The pen carriage of a desktop plotter rolls along a cross beam, which has to be designed for 1,000 machines a year. It spans 463 mm between two upright end plates 4 mm thick. Each plate offers an M5 x 16 screw on the beam's centreline and two 2 mm dowels, 7.75 mm to either side and 7.75 mm below it, which stand 4 mm out of the plate. The carriage weighs 0.6 kg and has wheels 15.4 mm across with 45 degree flanks, running above and below with axles 15.94 mm from the centreline. A belt 6 mm wide and 1.4 mm thick lies along the top, under the wheels, and pulls with up to 39 N. The pen line should not sink by more than 0.1 mm as the carriage passes mid-span.

V-slot extrusion of 20 x 20 mm gives the wheels their grooves and the belt its channel, so the beam is a sawn length of 463 mm with work only at its ends. With I = 7,000 mm⁴ it sags 6 x 463³ / (48 x 69,000 x 7,000) = 0.03 mm at mid-span, a third of what is allowed.

The core is tapped M5, 15 mm deep; the screw reaches 12 mm into it. One central screw cannot stop the beam from turning, so the dowels do that. Their holes are 2.1 mm wide and 5 mm deep. They sit in the middle of the two lower corners, which are solid over 4.5 mm, and so keep 1.2 mm of wall on each side. Thread and dowel holes are made in the same jig, so that both ends agree and the beam is not twisted when it is screwed up.

The part in CadQuery (millimetres):

```python
"""Beam, along Z about its middle; +Y is up, so the dowel holes lie toward -Y."""

import cadquery as cq

RAIL = 20
RAIL_CORNER = 1
SLOT_VEE, SLOT_MOUTH, SLOT_WIDE = 9.2, 6.2, 11
SLOT_LIP, SLOT_WALL, SLOT_DEPTH = 1.8, 3.6, 6
CORE_HOLE = 4.2
CORE_THREAD = 15
CROSS_RAIL_LENGTH = 420
DOWEL_AT = 7.75
DOWEL_HOLE, DOWEL_HOLE_DEPTH = 2.1, 5
SIDE_RAIL_Y = (CROSS_RAIL_LENGTH + RAIL) / 2
WHEEL_WIDTH = 9
SPACER_LENGTH = 7
PLATE_GAP = SPACER_LENGTH + WHEEL_WIDTH / 2  # from the middle of each side rail, along which the end plates travel, to its end plate
SIDE_PLATE_Y = SIDE_RAIL_Y + PLATE_GAP
BEAM_LENGTH = 2 * SIDE_PLATE_Y


def mirrored(*half):
    """A whole outline from its right half, listed from bottom to top."""
    return [*half, *[(-x, y) for x, y in reversed(half)]]


def slot_outline():
    """The top slot of a rail, with a 90 degree V for the wheels."""
    top, vee = RAIL / 2, (SLOT_VEE - SLOT_MOUTH) / 2
    return mirrored((SLOT_MOUTH / 2, top - SLOT_DEPTH), (SLOT_WIDE / 2, top - SLOT_WALL), (SLOT_WIDE / 2, top - SLOT_LIP),
                    (SLOT_MOUTH / 2, top - SLOT_LIP), (SLOT_MOUTH / 2, top - vee), (SLOT_VEE / 2, top))


def plain_rail(length):
    """V-slot 20 x 20: four slots round a core to tap M5."""
    rail = (
        cq.Workplane("XY")
        .box(RAIL, RAIL, length)
        .edges("|Z")
        .fillet(RAIL_CORNER)
        .faces(">Z")
        .workplane(origin=(0, 0, 0))
        .hole(CORE_HOLE)
    )
    slot = cq.Workplane("XY", origin=(0, 0, -length / 2)).polyline(slot_outline()).close().extrude(length)
    for turn in range(4):
        rail = rail.cut(slot.rotate((0, 0, 0), (0, 0, 1), 90 * turn))
    return rail


def drill_ends(rail, length, points, diameter, depth):
    """The same blind holes in both ends of a rail."""
    for end in (-1, 1):
        rail = (
            rail.copyWorkplane(cq.Workplane("XY", origin=(0, 0, end * length / 2)))
            .pushPoints(points)
            .circle(diameter / 2)
            .cutBlind(-end * depth)
        )
    return rail


def tapped_rail(length):
    """A rail along Z, tapped M5 at both ends."""
    return drill_ends(plain_rail(length), length, [(0, 0)], 5, CORE_THREAD)


DOWELS = [(s * DOWEL_AT, -DOWEL_AT) for s in (-1, 1)]

beam = drill_ends(tapped_rail(BEAM_LENGTH), BEAM_LENGTH, DOWELS, DOWEL_HOLE, DOWEL_HOLE_DEPTH)

result = beam
```
